Four of these carry a cable shelf behind a rack panel's steel wall. Positions in mm: y back from the wall's rear face, z up from the panel's lower edge, x from the arm's middle.
- Wall: 1.5 thick, 1.65 coated; slot 3.7 x 8.8 with its sill at z 5.7; hole for a 2.9 x 9.5 screw from the front at z 32. A lip hangs to z 37.6 at y 6.5 to 8; a flange below reaches z 1.5.
- Jacks either side, from x ±4: undersides at z 13.5, tails at y 28, tilted 10 degrees down to enter.
- Shelf plates either side rest at z 9.5 on 1.3 thick runners, 3.5 apart. They clip under an edge at x ±8.5, z 7, at y 81 and 123, and locate on a key 2 wide at y 108. Each clip has a slit 1.8 wide in its middle, to straddle a tooth on that edge.
- Load 6.7 N at y 102; nothing below z 0.
- Ends before y 159. V-0, 0 to 50 °C.
- 120,000 a year.

The load is small but far out: 6.7 x 102 = 680 N·mm. A hook over the sill takes the weight. The screw, 29 mm above the heel, takes 680/29 = 23.4 N. The root stops at z 35, so it passes under the lip while the hook is lifted 2.35 mm.

The arm is ABS V-0, injection-moulded and parted on the middle plane of its 3.2 mm web, with slides for the screw's pilot and the keys.

A tilted jack's tail drops 4.9 mm, to z 8.6. The 17 mm wide foot that carries the plates has its top at 9.5, so it begins at y 31, behind the jacks. Below it runs a keel 9 mm wide. Together they give about 560 mm⁴ at the gusset's end, where the stress is 6.7 x 45 x 5 / 560 = 2.7 MPa. The keel rises from z 1.8 to 3.5, where it ends at y 110, and the web's lower edge goes on to z 6 at the tail, to leave room for sag.

Keys on the foot trap the plates' runners against the web, so cable pull can't spread the arms.

The model, in FreeCAD:

```python
"""Arm. One half is built from the middle plane outward, and mirrored.

y is counted from 11 mm ahead of the wall's rear face; x and z are as in the brief.
"""

import FreeCAD as App
import Part
from FreeCAD import Vector
from math import radians, tan

DEPTH = 154
PLAY = 0.15  # on each side of a fit
COAT_ROOM = 0.15  # across the sheet, for two coats of powder
BANK = 142
SHEET, BEND_R = 1.5, 1.2
WEB_FRONT = 9.5
WEB_BACK = WEB_FRONT + SHEET
HOOK_SILL = 5.7
SCREW_Z = 32
DRAFT = 1
ARM_WEB, RAIL_Z, ROOT_Z = 3.2, 11.8, 35
SLOPE_FROM, SLOPE_TO, SLOPE_R = 23, 68, 28
KEEL_Z, KEEL_W, KEEL_T = 1.8, 9, 2.2  # a flanged keel below the foot
KEEL_KNEE, KEEL_END, TAIL_Z = (78, KEEL_Z), (121, 3.5), 6  # it rises, so that a loaded shelf stays within its unit
FOOT_W, FOOT_T, FOOT_Z = 17, 2.5, 9.5
FOOT_FROM = 42  # the foot begins behind the jacks, so that one can tilt into an outer port
BRACE_Y, BRACE_T, BRACE_Z = 62, 1.6, 13.8
KEY_Y, KEY_W, KEY_H = 119, 2, 2.3
TEETH, TOOTH_W, TOOTH_H, TOOTH_OUT = (-10.5, -6, 0, 6, 10.5), 1.4, 1, 0.6
HOOK_NECK, HOOK_T, HOOK_DROP = 6, 3.2, 2.2
BOSS_D, BOSS_L, PILOT_D, PILOT_L = 5.8, 11, 2.3, 9
PLATE_D = 82
PLATE_Y = DEPTH - PLATE_D / 2
PLATE_RIB = 1.3
ROW = 21  # the plates' clips lie this far before and behind the plates' middle
RUNNERS = BANK - ARM_WEB - 2 * PLAY  # width over a plate's runners
KEY_X = (BANK - RUNNERS) / 2 + PLATE_RIB + PLAY  # a runner drops between web and key, and ties the arms together

X = Vector(1, 0, 0)
SLANT = tan(radians(DRAFT / 2))
INNER = ARM_WEB / 4  # drafted parts begin here, inside the web


def face(points):
    return Part.Face(Part.makePolygon(points + points[:1]))


def upright(outline):
    """Extrude an outline of (y, z) over the width of the web."""
    return face([Vector(-ARM_WEB / 2, y, z) for y, z in outline]).extrude(X * ARM_WEB)


def drafted(outline, length):
    """Extrude a counterclockwise outline of (y, z) to x = length, narrowing from the middle plane on."""
    points = [Vector(0, y, z) for y, z in outline]
    inner, outer = [], []
    for i, point in enumerate(points):
        a = (point - points[i - 1]).normalize()
        b = (points[(i + 1) % len(points)] - point).normalize()
        lean = X + (b - a) * (SLANT / a.cross(b).x)
        inner.append(point + lean * INNER)
        outer.append(point + lean * length)
    faces = [face(inner[::-1]), face(outer)]
    for i in range(len(points)):
        faces.append(face([inner[i - 1], inner[i], outer[i], outer[i - 1]]))
    solid = Part.Solid(Part.Shell(faces))
    if solid.Volume < 0:
        solid.reverse()
    return solid


jaw, neck, tip = WEB_FRONT - COAT_ROOM - 2 * PLAY, HOOK_SILL + HOOK_NECK, HOOK_SILL - HOOK_DROP
keel = [(WEB_BACK, KEEL_Z + BEND_R), (WEB_BACK + BEND_R, KEEL_Z), KEEL_KNEE, KEEL_END]

web = upright(
    [*keel, (DEPTH, TAIL_Z), (DEPTH, RAIL_Z), (SLOPE_TO, RAIL_Z), (SLOPE_FROM, ROOT_Z), (WEB_BACK, ROOT_Z)]
)
bend = Vector(0, SLOPE_TO, RAIL_Z)
web = web.makeFillet(SLOPE_R, [e for e in web.Edges if (e.CenterOfMass - bend).Length < 0.001])
# the hook drops over the sill of the frame's slot
hook = upright(
    [(WEB_BACK, HOOK_SILL), (WEB_BACK, neck), (jaw - HOOK_T + 1, neck), (jaw - HOOK_T, neck - 1), (jaw - HOOK_T, tip),
     (jaw - 0.4, tip), (jaw, tip + 0.4), (jaw, HOOK_SILL)]
)
flange = drafted(
    [*keel, *[(y, z + KEEL_T) for y, z in (KEEL_END, KEEL_KNEE, (WEB_BACK, KEEL_Z))]],
    KEEL_W / 2,
)
# the foot that carries the plates, with a key on top, teeth beneath and a brace
foot = drafted(
    [(FOOT_FROM, FOOT_Z - FOOT_T), (DEPTH, FOOT_Z - FOOT_T), (DEPTH, FOOT_Z), (FOOT_FROM, FOOT_Z)],
    FOOT_W / 2,
)
key = face([
    Vector(x, KEY_Y - KEY_W / 2, z)
    for x, z in ((KEY_X, FOOT_Z - 1), (FOOT_W / 2, FOOT_Z - 1), (FOOT_W / 2, FOOT_Z + KEY_H / 3), (KEY_X, FOOT_Z + KEY_H))
]).extrude(Vector(0, KEY_W, 0))
key = key.makeChamfer(0.5, [e for e in key.Edges if e.BoundBox.ZMin > FOOT_Z and e.BoundBox.XLength > 1])

teeth = [BRACE_Y] + [PLATE_Y + row + y for row in (-ROW, ROW) for y in TEETH]
tooth_h = TOOTH_H + FOOT_T / 3
tooth_l = FOOT_W / 2 + TOOTH_OUT
tooth_r = 0.5
w, h = TOOTH_W / 2, tooth_h / 2
tooth = drafted([(-w, -h), (w, -h), (w, h), (-w, h)], tooth_l)
for y in (-1, 1):
    for z in (-1, 1):
        centre = Vector(0, y * (w - tooth_r), z * (h - tooth_r))
        corner = Part.makeBox(
            tooth_l, tooth_r, tooth_r, centre + Vector(INNER, min(y, 0) * tooth_r, min(z, 0) * tooth_r)
        )
        cone = Part.makeCone(tooth_r, tooth_r - tooth_l * SLANT, tooth_l, centre, X)
        tooth = tooth.cut(corner).fuse(cone.common(corner))
tooth = tooth.removeSplitter()

brace = face([
    Vector(x, BRACE_Y - BRACE_T / 2, z)
    for x, z in ((0, FOOT_Z - 1), (FOOT_W / 2 - 2, FOOT_Z - 1), (0, BRACE_Z))
]).extrude(Vector(0, BRACE_T, 0))

parts = [hook]
for part in (flange, foot, key, brace):
    parts += [part, part.mirror(Vector(0, 0, 0), X)]
for side in (tooth, tooth.mirror(Vector(0, 0, 0), X)):
    for y in teeth:
        parts.append(side.translated(Vector(0, y, FOOT_Z - FOOT_T - TOOTH_H + tooth_h / 2)))

# boss for the screw that holds the top of the root to the frame
screw = Vector(0, WEB_BACK, SCREW_Z)
boss = Part.makeCylinder(BOSS_D / 2, BOSS_L, screw, Vector(0, 1, 0))
pilot = Part.makeCone(
    PILOT_D / 2,
    PILOT_D / 2 - PILOT_L * SLANT,
    PILOT_L,
    screw,
    Vector(0, 1, 0),
)
arm = web.multiFuse([*parts, boss]).removeSplitter().cut(pilot)

result = arm
Part.show(result)
```
